- Needed: 12 a year, one for each test cabinet.
- It divides the cabinet's right side into an open bay in front and a closed one behind.
- It stands between two horizontal side rails, 620 mm apart. Both are 60 mm wide, with 8 mm T-slots 15 mm either side of their middle and no holes. They are already fixed when this part goes in from the side.
- Its middle lies 440 mm behind the front post's rear face.
- Rear side: a sheet panel's edge, held by M6 screws 15 mm in from the cabinet's outer face, 90 mm from top and bottom.
- Inner side: a sheet partition, held by M6 screws 15 mm behind the middle, 62 and 442 mm above the foot.
- Load: the panels' weight and knocks. Dry indoor air.

The rails have no holes and can't be spread, so end screws are out. I make this a plain length of 60 × 60 slotted 6063 profile, sawn to length and anodised, with no drilling or tapping at all. A bought corner bracket at each end, in the slots of its front face, ties it to the rails and lets it slide to its place before it is tightened.

The bar is 619.5 ± 0.3 mm long. At the full 620 mm between the rails it would have no play, and one sawn even slightly long wouldn't go in. It stands on the lower rail, and the upper bracket bridges the 0.2 to 0.8 mm left above it.

The 60 mm section is chosen for its slots as much as its stiffness. They lie 15 mm either side of the middle, which is where both the panel's and the partition's screws arrive. M6 slot nuts take them at any height, so the 62, 90 and 442 mm positions need no machining. The outer face also comes flush with the 60 mm rails.

The part in FreeCAD (millimetres):

```python
"""Side mullion."""

import FreeCAD as App
import Part
from FreeCAD import Vector

UP = Vector(0, 0, 1)
BASE_BAR = 60
SLOT_W, LIP, CORE_D, BAR_EDGE_R = 8.2, 2.2, 6.8, 2
SLOT_ROW = 15  # slots and cores of the 60 profile lie this far each side of its middle
CAVITY = (8.25, 5.2, 9)  # half width, depth of its side, depth of its floor
BASE_Z, POST_L = 110, 740
FRAME_TOP = BASE_Z + POST_L
BAY_Z0, BAND_Z1 = BASE_Z + BASE_BAR, FRAME_TOP - BASE_BAR
SIDE_H = BAND_Z1 - BAY_Z0
SIDE_MULLION_PLAY = 0.5  # lets the side mullion in between the fixed side rails
ROWS = (-SLOT_ROW, SLOT_ROW)


def prism(corners, length):
    points = [Vector(x, y, 0) for x, y in corners]
    return Part.Face(Part.makePolygon(points + points[:1])).extrude(UP * length)


def slot_corners(size, at):
    """One T-slot in the face y = size / 2."""
    half, side, floor = CAVITY
    right = [(SLOT_W / 2, -1), (SLOT_W / 2, LIP), (half, LIP), (half, side), (half - floor + side, floor)]
    return [(at + x, size / 2 - depth) for x, depth in right + [(-x, depth) for x, depth in right[::-1]]]


def bar(size, length):
    body = Part.makeBox(size, size, length, Vector(-size / 2, -size / 2, 0))
    corner_edges = [e for e in body.Edges if abs(e.CenterOfMass.z - length / 2) < 0.01 and e.BoundBox.ZLength > length / 2]
    body = body.makeFillet(BAR_EDGE_R, corner_edges)

    cuts = [prism(slot_corners(size, at), length).rotated(Vector(0, 0, 0), UP, 90 * k) for k in range(4) for at in ROWS]

    arm = [(9, -9), (20.6, -9), (24.6, -5), (28.1, -5), (28.1, 5), (24.6, 5), (20.6, 9)]
    chamber = []
    for k in range(4):
        chamber += arm
        arm = [(-y, x) for x, y in arm]
    cuts.append(prism(chamber, length))

    cuts += [Part.makeCylinder(CORE_D / 2, length, Vector(x, y, 0)) for x in ROWS for y in ROWS]
    return body.cut(cuts)


result = bar(BASE_BAR, SIDE_H - SIDE_MULLION_PLAY)
Part.show(result)
```
